- Brings air into one finger's bellows on a rehabilitation glove.
- Datum: the end face that the air hose meets, z toward the bellows.
- The bellows ends in a plain neck, 11 mm in diameter with a 0.5 mm wall, whose end lies at z = 1.2.
- The whole joint sits in a 13.1 mm bore with a shoulder at z = 7.
- The hose is soft silicone, 4 mm bore and 6.5 mm outside. It is pushed on by hand and must come off again.
- Air runs from -80 to 80 kPa, about 440,000 times.
- Five to a glove, 100,000 a year.

The bellows' neck is thin and soft, so I grip it from outside with a cup instead of pushing a plug into it. The cup is 13 mm across and 7 mm long, which fills the bore up to its shoulder. Vacuum then pulls it against a stop.

Its socket is 11.1 mm, with 0.05 mm all round for cement. A flared mouth keeps the neck from scraping the cement off. At 80 kPa the end load is under 8 N, on some 170 mm² of cement.

The hose side is a 7 mm barb with a 5 mm crest, which stretches the 4 mm hose by a quarter and seals without a clip. The air hole is 2.1 mm at the floor and widens slightly outward, so that its core pin draws. TPU gives a little as the finger moves. The mould parts along the axis, with a slide for each end.

The model, in CadQuery:

```python
"""Inlet nipple."""

import math
import cadquery as cq

PIN_DRAFT = 0.6
NECK_D = 11
CEMENT_PLAY, LEAD_IN = 0.1, 0.4
NIPPLE_D, NIPPLE_L, NIPPLE_WALL = 13, 7, 1.2  # a cup over the bellows' neck, up to the shoulder in the bore
BARB_D, BARB_CREST, BARB_TIP, BARB_L, AIR_BORE = 4.3, 5, 3.8, 7, 2.1  # for tube of 4 mm bore


def lean(height, angle=PIN_DRAFT):
    return height * math.tan(math.radians(angle))


def turned(*profile):
    """A body of revolution about z, from (radius, z) corners."""
    return cq.Workplane("XZ").polyline(profile).close().revolve(360, (0, 0), (0, 1))


def barb(stem):
    """A hose barb pointing down, on a stem that reaches so far back."""
    return turned((0, stem), (BARB_D / 2, stem), (BARB_D / 2, -BARB_L / 2 + 0.2),
                  (BARB_CREST / 2, -BARB_L / 2), (BARB_TIP / 2, -BARB_L), (0, -BARB_L))


def airway(stem):
    return turned((0, stem), (AIR_BORE / 2, stem), (AIR_BORE / 2 + lean(stem + BARB_L), -BARB_L), (0, -BARB_L))


def cap_socket(neck):
    radius = (neck + CEMENT_PLAY) / 2
    return turned((0, NIPPLE_WALL), (radius, NIPPLE_WALL), (radius, NIPPLE_L - 2 * LEAD_IN), (radius + LEAD_IN, NIPPLE_L), (0, NIPPLE_L))


result = (
    cq.Workplane("XY")
    .circle(NIPPLE_D / 2)
    .extrude(NIPPLE_L)
    .cut(cap_socket(NECK_D))
    .union(barb(NIPPLE_WALL / 2))
    .cut(airway(NIPPLE_WALL))
)
```
